- Fixed half of a folding joint in a quadcopter's arm; the arm swings down from it.
- Datum: arm axis, x = 0 over the pivot, outwards positive.
- Two clamps of 18 mm bore, 6 mm wide, grip it at x = -65 and -50.5. At each, an M2.5 screw enters from below and a 2.5 mm peg from above.
- The moving half butts at x = -3 with the upper half of a 20 mm round face. It has a 4.4 mm tongue on a 3 mm shoulder screw (M2.5 thread), 5.5 mm below the axis, and a notch on top, 5.2 wide and 2.8 deep. A 7 mm wave washer on the screw brakes the fold; it lies in a recess in the tongue's side and reaches to x = -3.5.
- A sleeve slides over this part from the root. Its lip, 18.4 mm in bore, pulls outwards at x = -10.5; beyond it the bore is 23.3 mm.
- Motor leads pass through and bend at the joint.
- Loads: 3.5 N m upwards when open; 8.7 N m against the folded stop, just past 90 degrees.
- Outdoors; 2,000 yearly.

Most of this part is round and must run true with the sleeve, so it is turned from 6061-T6 bar, then milled and drilled, and anodised against weather.

The root is 18 mm outside and 13 mm inside. The folded load bends it with a nominal stress under 30 MPa, even at the screw holes. A 23 mm head gives the sleeve's lip a shoulder to pull on and guides its bore with 0.3 mm of play.

The fork is 11.2 mm wide with a 4.5 mm gap. One cheek is bored for the screw's shoulder, the other tapped M2.5. Its floor runs out to a heel 6 mm below the pivot, where the folded arm stops with 8.7 N m / 6 mm = 1.45 kN.

A tooth, 5 mm wide and 2.5 mm high, enters the notch and stops twist. The leads pass above the pivot through a D-shaped way, 16 x 8 mm, whose lower edge at the joint is rounded to 1 mm so that it doesn't cut them. The inner edge of the way's floor, at x = -6.5 where the 13 mm bore ends, is rounded to 1 mm as well: the leads rub there too, and the bore lies 7 mm lower, so a plain edge would be a sharp right angle.

The model, in build123d:

```python
"""Inner hinge."""

from build123d import *

PIVOT_R = 141                # centre to each fold pivot
ARM_D = 18
EDGE = 0.4                   # chamfers and lead-ins
KEY_HOLE = 2.6               # close round a clamp's 2.5 mm peg
CLAMP_RS = (76, 90.5)
PIVOT_DROP, PIVOT_D, KNUCKLE = 5.5, 3, 3
BUTT_X = -KNUCKLE            # where the two halves meet
ROOT_X, ROOT_BORE, ROOT_BORE_END = -69, 13, -6.5
HEAD_D, HEAD_X0, HEAD_X1 = 23, -10.5, -5
NECK_D = 20
FORK_W, FORK_GAP = 11.2, 4.5
FORK_RELIEF, HEEL_W = 0.3, 7  # the fork's floor runs out into a heel, at which the folded arm stops
WASHER_D = 7
WASHER_SEAT, WASHER_RELIEF = WASHER_D + 0.2, 0.7  # its recess in the tongue, and its room in the fork's floor
TOOTH_W, TOOTH_H = 5, 2.5
WAY_R, WAY_FLAT = 8.5, 0.5
SILL_R, SILL_L, SILL_END = 1, 12.6, 1.5  # the rounded edges that the leads bend over
WAY_X0 = -9
CUTTER_R = 1.6               # inside corners of milled faces
ROOT_KEY_XS = [r - PIVOT_R for r in CLAMP_RS]
LOW = (Align.CENTER, Align.CENTER, Align.MIN)
HIGH = (Align.CENTER, Align.CENTER, Align.MAX)


def section(points):
    """Half section of a round piece."""
    with BuildSketch() as sketch:
        with BuildLine():
            Polyline(*points, close=True)
        make_face()
    return sketch.sketch


def near(shape, *points):
    return [shape.vertices().sort_by_distance((*p, 0))[0] for p in points]


def wire_way_sketch():
    """The D-shaped way for the motor leads, above the pivot."""
    with BuildSketch() as sketch:
        Circle(WAY_R)
        with Locations((0, WAY_FLAT)):
            Rectangle(NECK_D, NECK_D, align=(Align.CENTER, Align.MAX), mode=Mode.SUBTRACT)
        fillet(sketch.vertices().group_by(Axis.Y)[0], CUTTER_R)
    return sketch.sketch


def sill_round():
    """What is taken off the wire way's floor at its mouth, which lies in z = 0 and looks up."""
    with BuildSketch() as flare:
        Rectangle(SILL_END + SILL_R, SILL_R, align=(Align.MIN, Align.MAX))
        with Locations((SILL_END + SILL_R, -SILL_R)):
            Circle(SILL_R, mode=Mode.SUBTRACT)
    with BuildPart() as cut:
        for side in (1, -1):
            end = Plane((side * SILL_L / 2, WAY_FLAT + SILL_END, 0), x_dir=(0, -side, 0), z_dir=(-side, 0, 0))
            extrude(end * flare.sketch, SILL_L, dir=end.z_dir)
            revolve(end * flare.sketch, Axis(end.origin, (0, 0, 1)), 180)
    return cut.part


def heel_sketch():
    """The neck, with the heel that carries the fork's floor out to the head's rim."""
    with BuildSketch() as sketch:
        Circle(NECK_D / 2)
        Rectangle(HEEL_W, HEAD_D, align=(Align.CENTER, Align.MAX))
        fillet(near(sketch, (HEEL_W / 2, -NECK_D / 2), (-HEEL_W / 2, -NECK_D / 2)), CUTTER_R)
        Circle(HEAD_D / 2, mode=Mode.INTERSECT)
    return sketch.sketch


def fork_blank():
    """The fork before it is slotted; its lower corners lie in the turned neck."""
    with BuildPart() as fork:
        with BuildSketch(Plane.XZ):
            with Locations((0, -PIVOT_DROP)):
                Circle(KNUCKLE)
                Rectangle(KNUCKLE, 2 * KNUCKLE, align=(Align.MAX, Align.CENTER))
        extrude(amount=FORK_W / 2, both=True)
        Cylinder(NECK_D / 2, NECK_D, rotation=(0, 90, 0), mode=Mode.INTERSECT)
    return fork.part


with BuildPart() as hinge:
    revolve(section([(ROOT_X, ROOT_BORE / 2 + EDGE), (ROOT_X, ARM_D / 2 - EDGE), (ROOT_X + EDGE, ARM_D / 2),
                     (HEAD_X0, ARM_D / 2), (HEAD_X0, HEAD_D / 2 - EDGE), (HEAD_X0 + EDGE, HEAD_D / 2),
                     (HEAD_X1 - EDGE, HEAD_D / 2), (HEAD_X1, HEAD_D / 2 - EDGE), (HEAD_X1, 0),
                     (ROOT_BORE_END, 0), (ROOT_BORE_END, ROOT_BORE / 2), (ROOT_X + EDGE, ROOT_BORE / 2)]), Axis.X)
    extrude(Plane.YZ.offset(BUTT_X) * heel_sketch(), HEAD_X1 - EDGE - BUTT_X)
    # Tooth: enters the outer half's notch and stops the arm twisting
    with BuildSketch(Plane.YZ.offset(BUTT_X)):
        Circle(NECK_D / 2)
        Rectangle(TOOTH_W, NECK_D, align=(Align.CENTER, Align.MIN), mode=Mode.INTERSECT)
        Circle(WAY_R, mode=Mode.SUBTRACT)
    extrude(amount=TOOTH_H)
    extrude(Plane.YZ.offset(BUTT_X) * wire_way_sketch(), WAY_X0 - BUTT_X, mode=Mode.SUBTRACT)
    add(Plane.YZ.offset(BUTT_X) * sill_round(), mode=Mode.SUBTRACT)
    # The floor's inner edge, where the leads drop into the root's bore, is rounded too
    with BuildSketch(Plane.XZ):
        with Locations((ROOT_BORE_END, WAY_FLAT)):
            Rectangle(2 * SILL_R, 2 * SILL_R)
        with Locations((ROOT_BORE_END + SILL_R, WAY_FLAT - SILL_R)):
            Circle(SILL_R, mode=Mode.SUBTRACT)
    extrude(amount=SILL_L / 2, both=True, mode=Mode.SUBTRACT)
    add(fork_blank())
    with Locations((BUTT_X - FORK_RELIEF, 0, -PIVOT_DROP)):
        Box(NECK_D, FORK_GAP, NECK_D, align=(Align.MIN, Align.CENTER, Align.MAX), mode=Mode.SUBTRACT)
    with Locations((BUTT_X, 0, 0)):
        Box(NECK_D, FORK_GAP, NECK_D, align=(Align.MIN, Align.CENTER, Align.MAX), mode=Mode.SUBTRACT)
    with BuildSketch(Plane.YZ.offset(BUTT_X)):
        with Locations((0, -PIVOT_DROP)):
            RectangleRounded(FORK_GAP, WASHER_SEAT, CUTTER_R)
    extrude(amount=-WASHER_RELIEF, mode=Mode.SUBTRACT)
    # Pivot: reamed for the screw's shoulder on one side, tapped M2.5 on the other
    with Locations(Plane.ZX * Pos(-PIVOT_DROP, 0)):
        Cylinder(PIVOT_D / 2, FORK_W, align=LOW, mode=Mode.SUBTRACT)
        Cylinder(2.5 / 2, FORK_W, align=HIGH, mode=Mode.SUBTRACT)
    # In each clamp: a hole above for its peg, and M2.5 below for the screw that keys the arm to the bottom plate
    with Locations(*[(x, 0, 0) for x in ROOT_KEY_XS]):
        Cylinder(KEY_HOLE / 2, ARM_D, align=LOW, mode=Mode.SUBTRACT)
        Cylinder(2.5 / 2, ARM_D, align=HIGH, mode=Mode.SUBTRACT)

result = hinge.part
```
